When the robot's rear section crosses a concrete sill, the edge would strike the underside of its steering motor. This part must take that contact and let the body slide. Positions count from the steering axis, at the motor's mid-height.

It hangs from two bars, 8 mm thick, centred at ±20.75 mm across, with undersides at -16.75 mm. Each has M3 threads 12 and 28 mm behind the axis. Between them the motor is 33.5 mm wide and reaches down to -22 mm; its lead comes in from the rear. Under it a yoke arm, 36 mm wide with a tip radius of 18 mm, turns ±55° on an idler disc. Its screw heads reach -28.4 mm, and the disc's 8 mm pilot, on the axis, reaches -28.5 mm.

Cover the yoke's screws, which reach 13.4 mm ahead of the axis. Stay above -41 mm for floor clearance. The worst load is the robot's weight, 113 N, on the front edge. Five a year.

The part slides on rough concrete, so it is milled from acetal, which is tough and runs dry. Five a year suits plate stock and two set-ups.

Two rails hang from the bars, with a 34 mm channel between them for the motor and its lead. The channel is open at the rear. Ahead, the rails are cut back to 55° flanks, so the yoke's arm has 1 mm to spare at its sides when it is turned fully.

A 6 mm sole closes the underside. Its top is at -29.25 mm, 0.85 mm under the screw heads and 0.75 mm under the idler's pilot, and its bottom at -35.25 mm. It runs to 18 mm ahead of the axis. With 113 N on that edge the sole bends as a 29.3 mm cantilever, 52 mm wide: about 11 MPa, well within acetal's strength.

Stiffness sets the sole's thickness. Between the rails it is held only from 11.3 mm behind the axis; as a 29.3 mm cantilever, at 2,800 MPa, it rises 0.28 mm at the foremost screw heads, which leaves 0.57 mm of the gap. A 4 mm sole would rise 0.93 mm, 0.08 mm more than the gap, and the heads would rub on it as the yoke turns.

The lower edges have 2 mm chamfers to ride up on a sill. Four M3 × 20 screws sit in 4 mm recesses, so their heads don't scrape.

CAD program (FreeCAD, mm):

```python
"""Tail skid. Hangs under the two bars from z = 0, which is 16.75 mm below the motor's mid-height; motor, lead and idler lie between its rails.

y points ahead, and the steering (yaw) axis is at y = 125.
"""

import math

import FreeCAD as App
import Part
from FreeCAD import Vector

LINK = 125  # axle to yaw axis
YAW_LIMIT = 55
SHEET = 2.5
SERVO_W = 33.5
YOKE_H = 36
CHEEK_T = 8
CHEEK_X = (SERVO_W + CHEEK_T) / 2
CHEEK_EDGE_HOLES = (12, 28)  # behind the yaw axis
SKID_W, SKID_T, SKID_FROM, SKID_TO, SKID_R, SKID_RAMP = 52, 14, 48, 143, 5, 2
SKID_RELIEF = (34, 78, 3.5)
SKID_SOLE, SKID_SWING = 6, YOKE_H / 2 + 1  # the sole runs on under the idler and its screws, and is stiff enough to stay off them; the yaw yoke swings above it
TAIL_SKID_FROM, TAIL_SKID_T, TAIL_SKID_GRIP = 88, SKID_T + SHEET + 2, 14.5  # the 2 mm thicken the sole downward
TAIL_SKID_BOLTS = [(s * CHEEK_X, LINK - y) for y in CHEEK_EDGE_HOLES for s in (-1, 1)]
SKID_SINK_D = 6.5
HUB_HOLE = 3.2


def drill(shape, points, way, d, depth):
    """Holes that enter at the points, in a face that looks that way."""
    return shape.cut([Part.makeCylinder(d / 2, depth, p, -way) for p in points])


def level(spots, z):
    return [Vector(x, y, z) for x, y in spots]


def swing_room(radius=SKID_SWING):
    """What the yaw yoke's arm sweeps between its limits, as far as the skid reaches."""
    lean = math.radians(YAW_LIMIT)
    apex, side = LINK - radius / math.sin(lean), SKID_W / 2 + radius - SKID_SWING + 2 * SKID_R
    flank, end = apex + side / math.tan(lean), SKID_TO + radius - SKID_SWING + 2 * SKID_R
    x, y = radius * math.cos(lean), LINK - radius * math.sin(lean)
    left, right = Vector(-x, y, 0), Vector(x, y, 0)
    arc = Part.Arc(left, Vector(0, LINK - radius, 0), right).toShape()
    sides = Part.makePolygon([right, Vector(side, flank, 0), Vector(side, end, 0), Vector(-side, end, 0), Vector(-side, flank, 0), left])
    return Part.Face(Part.Wire([arc] + sides.Edges))


width, sole = SKID_RELIEF[0], SKID_SOLE - TAIL_SKID_T

part = Part.makeBox(SKID_W, SKID_TO - TAIL_SKID_FROM, TAIL_SKID_T, Vector(-SKID_W / 2, TAIL_SKID_FROM, -TAIL_SKID_T))
part = part.makeFillet(SKID_R, [e for e in part.Edges if e.BoundBox.ZLength > 1])
part = part.makeChamfer(SKID_RAMP, [e for e in part.Edges if abs(e.CenterOfMass.z + TAIL_SKID_T) < 0.01])

relief = Part.makeBox(width, LINK - SKID_FROM, -sole, Vector(-width / 2, SKID_FROM, sole))
part = part.cut(relief)
part = part.cut(swing_room().extrude(Vector(0, 0, sole))).removeSplitter()

part = drill(part, level(TAIL_SKID_BOLTS, 0), Vector(0, 0, 1), HUB_HOLE, TAIL_SKID_T)
part = drill(part, level(TAIL_SKID_BOLTS, -TAIL_SKID_T), Vector(0, 0, -1), SKID_SINK_D, TAIL_SKID_T - TAIL_SKID_GRIP)

result = part
Part.show(result)
```
